Design the body and grip of a caulking gun. Datum: rod axis at the body's front face; x rearward, z up, in mm.

- Rod: 6 hexagon, slides through.
- Two straps, 1.5 thick, at z = ±25.7, with 5.3 holes at x = 6 and 16.5. Each pulls forward with 600 N.
- Trigger: cheeks 12 apart, on a 5 pin at (39, -30.5), load 1,370 N. Its second 5 pin starts at (48, -17) and needs a stop there.
- Drive plate: 22 wide, z = -20.5 to 9. It rests square with its rear face at x = 45.5, and its tail is pushed 18.5 forward.
- Return spring: 13 outside, from x = 10.5 to the plate.
- Release plate: 2 thick, reaching down to z = -29. Its top edge pushes back with 1,200 N at (65.1, 13.2), leaning 10 degrees. At the front end of the rod's travel, two ears on the rod press the plate forward, and the body must back it.
- Release spring: 12.3 outside, 0.9 wire, seated at x = 56.4.

An adult hand holds it, often in the wet. 200,000 a year; cost matters more than looks.

Guides, hook, stops, strap fixings and grip all have to hold position to one another, so I make them one pressure die casting in A380, powder coated. At 200,000 a year the tool pays for the joints it saves.

The die parts flat in the middle plane, with one slide from the rear for the release spring's groove. The window opens sideways, outer faces have 2 degrees of draft, and pockets leave webs 3 to 8.5 mm thick inside a 15 mm flange. The window's corners at the rear guide have 2 mm radii; the hook's throat has room for only 0.8 mm beside the plate's edge.

Two guides, 42 mm apart, are bored 7.2 mm for the hexagon's 6.93 mm corners. The pivot boss is 11 mm wide between the 12 mm cheeks. The hook's flank leans 15 degrees, more than the plate's 10, so the plate rocks on its edge.

Four 5.2 mm studs take the straps at 300 / 21.2 = 14 MPa in shear. They spread only to 5.8 mm, because the alloy takes little upsetting.

At full load the hook's throat and the corner over the rear guide are estimated to pass yield at the surface. That needs a test.

CAD program (build123d, mm):

```python
"""Body, lying on its side: x rearward and y up (the brief's z) from the rod's axis at the front face, z across."""

from math import radians, tan
from build123d import *

ROD_HEIGHT = 130.5  # over the grip's tip
SEAT = 25.7  # rod axis to either strap, at the body
FLANGE_W, HOOK_W, LUG_W, SILL_W, RIB_W, WEB_W, GRIP_WEB_W, PIP_W = 15, 15.5, 14, 11, 8.5, 7, 3, 4.5
DRAFT, POCKET_DRAFT, CAST_R, SMALL_R = 2, 4, 0.8, 0.5
ROOT_R = 2  # in the corners that the thrust passes
POST, BACK, BACK_INSIDE = 9.5, 59, 56.2  # rear of the front post; both faces of the rear flange
SEAT_END, FLANGE_UNDER, WINDOW_TOP = 24, 22, 14.3
SILL, SILL_END = -21.5, 27  # the bar under the window, which the trigger's cheeks straddle
PLATE_STOP, PLATE_STOP_Z = 45.5, 5.7  # the step that sets the drive plate square
FRONT_GUIDE_D, FRONT_GUIDE, REAR_GUIDE_D, REAR_GUIDE = 13, 10.5, 14, 52.5  # each guide's height, and its face in the window
FRONT_GUIDE_W, REAR_GUIDE_W, GUIDE_BORE = 14.5, 21, 7.2
GROOVE_D, GROOVE_CORE_D, GROOVE_H = 13, 9.4, 2.6  # the release spring's seat, round the rear guide's bore
HOOK, HOOK_FLANK = (65.1, 13.2), 15  # the release plate's top edge rocks here, on a flank that leans further than the plate can
LUG_TOP, LUG_UNDER, LUG_END, HOOK_TIP = 19.7, 14, 69.8, 9.2
HOOK_RIB, HOOK_RIB_L, HOOK_RIB_T = (67.6, 13.8), 6.5, 2
PIP_END, PIP_Z, PIP_T = 62.6, -17, 2  # backs the release plate when the rod's ears press on it
PIVOT = (39, -30.5)
PIVOT_BOSS_D, PIVOT_BORE = 10, 5.2
STUDS, STUD_HEAD_D, STUD_HEAD_H = (6, 16.5), 5.8, 2
STUD_D = 5.2  # nearly the head's size: die-cast aluminium bears only a light upset
STRAP_T = 1.5
DRIVE_PIN = (9, 13.5)  # from the pivot in the side view, trigger open
RIVET_D = 5
PIN_STOP = PIVOT[0] + DRIVE_PIN[0] + RIVET_D / 2  # the open trigger's drive rivet lies here
OUTLINE = [
    (0, SEAT, 1.2), (SEAT_END, SEAT), (26, 27, 1.5), (BACK, 16.6, 4), (BACK, SILL, 1),  # top and back
    (67.4, -38.3, 1.2), (59.7, -55, 3), (73.4, -121, 25), (71.8, -ROD_HEIGHT, 1.8), (68, -ROD_HEIGHT, 1.8), (69.3, -122, 6), (42.2, -37.5, 1),  # grip
    (31, -39, 7), (27.5, -SEAT, 3), (0, -SEAT, 1.2),  # round the pivot
]
WINDOW = [(POST, WINDOW_TOP, 1.5), (PLATE_STOP, WINDOW_TOP, 2), (PLATE_STOP, PLATE_STOP_Z, 1), (REAR_GUIDE, PLATE_STOP_Z, ROOT_R),
          (REAR_GUIDE, -7, ROOT_R), (PIN_STOP, -8, 1), (PIN_STOP, SILL, 2), (POST, SILL, 1.5)]
FLANK_TIP, FLANK_ROOT = ((HOOK[0] + (HOOK[1] - z) * tan(radians(HOOK_FLANK)), z, CAST_R) for z in (HOOK_TIP, LUG_UNDER))
LUG = [(49, LUG_TOP), (LUG_END, LUG_TOP, 3.5), (LUG_END, 13, 5), (67.9, HOOK_TIP, CAST_R), FLANK_TIP, FLANK_ROOT,
       (BACK, LUG_UNDER, ROOT_R), (BACK, 11), (BACK - 2, 11), (BACK - 2, 15.5)]
SILL_BAR = [(0, SILL, 1.2), (SILL_END, SILL, 1.2), (SILL_END, -SEAT, 2.5), (0, -SEAT, 1.2)]
FRAME_EDGE = [(26, FLANGE_UNDER, 8), (BACK_INSIDE, 14.8, 2.5), (BACK_INSIDE, -22.3, 3)]
HORN, WAIST = (64.2, -38.3, 2), (56.9, -55, 3)
FIELDS = [  # sunk from both sides: the width that is left, and the outline
    (RIB_W, [(-3, FLANGE_UNDER), *FRAME_EDGE, HORN, WAIST, (70.2, -119, 3), (66, -126), (-3, -50)]),  # all inside the flange
    (WEB_W, [(POST, FLANGE_UNDER, 1.5), *FRAME_EDGE, (60.2, -30.3), PIVOT, (38, -50), (POST, -50)]),  # round the window
    (GRIP_WEB_W, [(58.2, -26.3, 1.5), HORN, (57.1, -54.5, 1.5), (43.3, -36, 2), (46, -28.8, 2)]),  # above the grip's slanting rib
    (GRIP_WEB_W, [(43.6, -38.2, 1.25), (57.1, -56, 3), (70.2, -119.5, 1.25)]),  # below it
]


def rounded(points):
    """A sketch through (x, y) or (x, y, corner radius)."""
    with BuildSketch() as shape:
        Polygon(*[p[:2] for p in points], align=None)
        for x, y, r in (p for p in points if len(p) == 3):
            fillet(shape.vertices().sort_by_distance((x, y, 0))[0], r)
    return shape.sketch


def drafted(shape, start, end, angle, edge_r=0):
    """That sketch from z = start to z = end, narrowing by the angle, with its far edge rounded."""
    root = Plane((0, 0, start), z_dir=(0, 0, end - start))
    with BuildPart() as prism:
        extrude(Pos(Z=start) * shape, abs(end - start), dir=root.z_dir)
        draft(prism.faces().filter_by(Plane.XY, reverse=True), root, angle)
        if edge_r:
            fillet(prism.faces().sort_by(Axis(root.origin, root.z_dir))[-1].edges(), edge_r)
    return prism.part


def guide(high, wide, front, rear):
    """Half a boss round the rod, with drafted ends."""
    with BuildPart() as boss:
        add(drafted(rounded([(front, -high), (rear, -high), (rear, high), (front, high)]), 0, wide, DRAFT))
        with BuildSketch(Plane.YZ):
            Ellipse(high / 2, wide / 2)
        extrude(amount=2 * rear, both=True, mode=Mode.INTERSECT)
    return boss.part


def stud(d, grip, head_d, head_h, peened):
    """A stud through a sheet of that grip: plain, or with the same metal spread to a head."""
    end_d = head_d if peened else d
    with BuildPart() as peg:
        Cylinder(d / 2, 2 * grip)
        with BuildSketch(Plane.XY.offset(grip)):
            Circle(end_d / 2)
        extrude(amount=head_h * (head_d / end_d) ** 2)
        fillet(peg.edges().sort_by(Axis.Z)[-1], CAST_R)
    return peg.part


def spring_groove():
    """The room for the release spring's end, sunk into the body's back."""
    with BuildPart() as groove:
        with BuildSketch(Plane.YZ.offset(BACK)):
            Circle(GROOVE_D / 2)
            Circle(GROOVE_CORE_D / 2, mode=Mode.SUBTRACT)
        extrude(amount=-GROOVE_H, taper=POCKET_DRAFT)
        fillet(groove.edges().group_by(Axis.X)[0], SMALL_R)
    return groove.part


def casting(peened=False):
    """The body without its through holes, parted on z = 0."""
    face = FLANGE_W / 2
    with BuildSketch() as pivot_boss:
        with Locations(PIVOT):
            Circle(PIVOT_BOSS_D / 2)
    with BuildSketch() as hook_rib:
        with Locations(HOOK_RIB):
            SlotOverall(HOOK_RIB_L, HOOK_RIB_T, rotation=90)
    with BuildSketch() as pip:
        with Locations((PIP_END, PIP_Z)):
            Rectangle(PIP_END - BACK + 1, PIP_T, align=(Align.MAX, Align.CENTER))
        fillet(pip.vertices().group_by(Axis.X)[-1], CAST_R)
    with BuildPart() as body:
        add(drafted(rounded(OUTLINE), 0, face, DRAFT))
        for width, points in FIELDS:
            add(drafted(rounded(points) - pivot_boss.sketch, face, width / 2, POCKET_DRAFT, CAST_R), mode=Mode.SUBTRACT)
        with BuildSketch(Plane.XY.offset(SILL_W / 2)):  # the boss fits between the trigger's cheeks
            with Locations(PIVOT):
                Circle(PIVOT_BOSS_D)
        extrude(amount=face, mode=Mode.SUBTRACT)
        fillet(body.edges().group_by(Axis.Z)[-1], CAST_R)
        add(drafted(rounded(WINDOW), 0, face, -DRAFT), mode=Mode.SUBTRACT)
        add(drafted(rounded(SILL_BAR), 0, SILL_W / 2, DRAFT, CAST_R))
        for shape, width in ((rounded(LUG), LUG_W), (hook_rib.sketch, HOOK_W), (pip.sketch, PIP_W)):
            add(drafted(shape, 0, width / 2, DRAFT, SMALL_R))
        add(guide(FRONT_GUIDE_D, FRONT_GUIDE_W, 0, FRONT_GUIDE))
        add(guide(REAR_GUIDE_D, REAR_GUIDE_W, REAR_GUIDE, BACK))
        mirror(about=Plane.XY)
        add(spring_groove(), mode=Mode.SUBTRACT)
        with Locations(*[Plane((x, side * SEAT, 0), z_dir=(0, side, 0)) for x in STUDS for side in (1, -1)]):
            add(stud(STUD_D, STRAP_T, STUD_HEAD_D, STUD_HEAD_H, peened))
    return body.part


peened = True

with BuildPart() as body:
    add(casting(peened))
    with Locations(Plane.YZ.offset(BACK)):
        Hole(GUIDE_BORE / 2)
    with Locations(PIVOT):
        Hole(PIVOT_BORE / 2)

result = body.part
```
